On top of a small quadcopter, blue lamps on the circuit board have to show through the canopy, and the board has to stay covered. Please design the window over them.

Datum: the craft's centre, x across, y along, z up. The canopy's roof is at z −5. Its opening is a hexagon with corners at (±11.4, ±12.5) and (0, ±19.8), rounded to 3 mm and then widened by 0.1 mm all round. Four lugs, 4 mm wide, reach under the opening with their tops at z −6.5: two inward to x ±9.5, two to y ±14.6. The latter have 1.6 mm holes at (0, ±16.8) for 1.4 mm screws, whose tips come up to z −3.7.

Propellers sweep 37.3 mm about (±39.2, ±39.2), with their outer ends from z −3.1 up. Nothing on the board stands above z −11. In a knock the window carries only its own weight, about 0.3 N. 100,000 a year.

Light has to pass and the part will get bumped, so I choose polycarbonate, tinted blue and translucent, injection moulded with a 1.1 mm wall.

The outline fills the opening with 0.1 mm of gap, and the rim stands on the four lugs at z −6.5. Above the roof six facets lean in by 22°. They release easily from the mould and keep the corners over 2 mm from the propeller tips. A crown, curved to 50 mm along and 20 mm across, closes the top at z 0.6.

Two bosses, 3.3 mm across at the crown and 3.2 mm at the foot, hang from the crown over the end lugs. Their 1.1 mm pilots stop at z −3.2. That leaves 0.5 mm beyond the screw's tip and about 0.7 mm of plastic above, so nothing breaks through the visible face.

The part in CadQuery (millimetres):

```python
"""Dome."""

import math
import cadquery as cq

DRAFT = 0.7
WALL = 1.1
PILOT_14 = 1.1
BOSS_14 = 3.2
ROOF_Z = -5
DOME_SIDE, DOME_TIP, DOME_CORNER = (11.4, 12.5), 19.8, 3
DOME_TOP, DOME_ACROSS_R, DOME_ALONG_R, DOME_FACET = 0.6, 20, 50, 22
DOME_SCREWS, DOME_RIM_Z, DOME_PILOT_Z = [(0, 16.8), (0, -16.8)], -6.5, -3.2


def level(z):
    return cq.Workplane("XY", origin=(0, 0, z))


def dome_plan(inset=0.0):
    x, y = DOME_SIDE
    points = [(x, -y), (x, y), (0, DOME_TIP), (-x, y), (-x, -y), (0, -DOME_TIP)]
    plan = cq.Wire.makePolygon([(px, py, ROOF_Z) for px, py in points], close=True)
    plan = plan.fillet2D(DOME_CORNER, plan.Vertices())
    if inset:
        plan = plan.offset2D(-inset)[0]
    return plan


def dome_form(wall):
    """The dome's outside (wall 0), or the room inside it: a crown curved both ways, trimmed by six facets."""
    plan, reach, top = dome_plan(wall), DOME_TIP + 1, DOME_TOP - wall
    axis_z = DOME_TOP - DOME_ACROSS_R
    end = top - DOME_ALONG_R + math.sqrt(DOME_ALONG_R**2 - reach**2)
    crown = (
        cq.Workplane("YZ")
        .moveTo(-reach, end)
        .threePointArc((0, top), (reach, end))
        .lineTo(reach, axis_z)
        .lineTo(-reach, axis_z)
        .close()
        .revolve(360, (0, axis_z), (1, axis_z))
        .rotate((0, 0, axis_z), (0, 1, axis_z), 180)
    )
    skirt = level(ROOF_Z).add(plan).toPending().extrude(DOME_RIM_Z - ROOF_Z - wall)
    form = level(ROOF_Z).add(plan).toPending().extrude(4, taper=DOME_FACET).union(skirt)
    form = form.faces(">Z").wires().toPending().extrude(2)
    return form.intersect(crown)


outside, inside = dome_form(0), dome_form(WALL)

room = inside  # less the screws' bosses
boss_r = (BOSS_14 + 0.2) / 2
boss_h = DOME_TOP - (DOME_RIM_Z - WALL)
for x, y in DOME_SCREWS:
    boss = cq.Solid.makeCone(
        boss_r,
        boss_r - boss_h * math.tan(math.radians(DRAFT)),
        boss_h,
        cq.Vector(x, y, DOME_TOP),
        cq.Vector(0, 0, -1),
    )
    room = room.cut(cq.Workplane(obj=boss))

pilots = (
    level(DOME_RIM_Z)
    .pushPoints(DOME_SCREWS)
    .circle(PILOT_14 / 2)
    .extrude(DOME_PILOT_Z - DOME_RIM_Z)
)
dome = outside.cut(room).cut(pilots)

result = dome
```
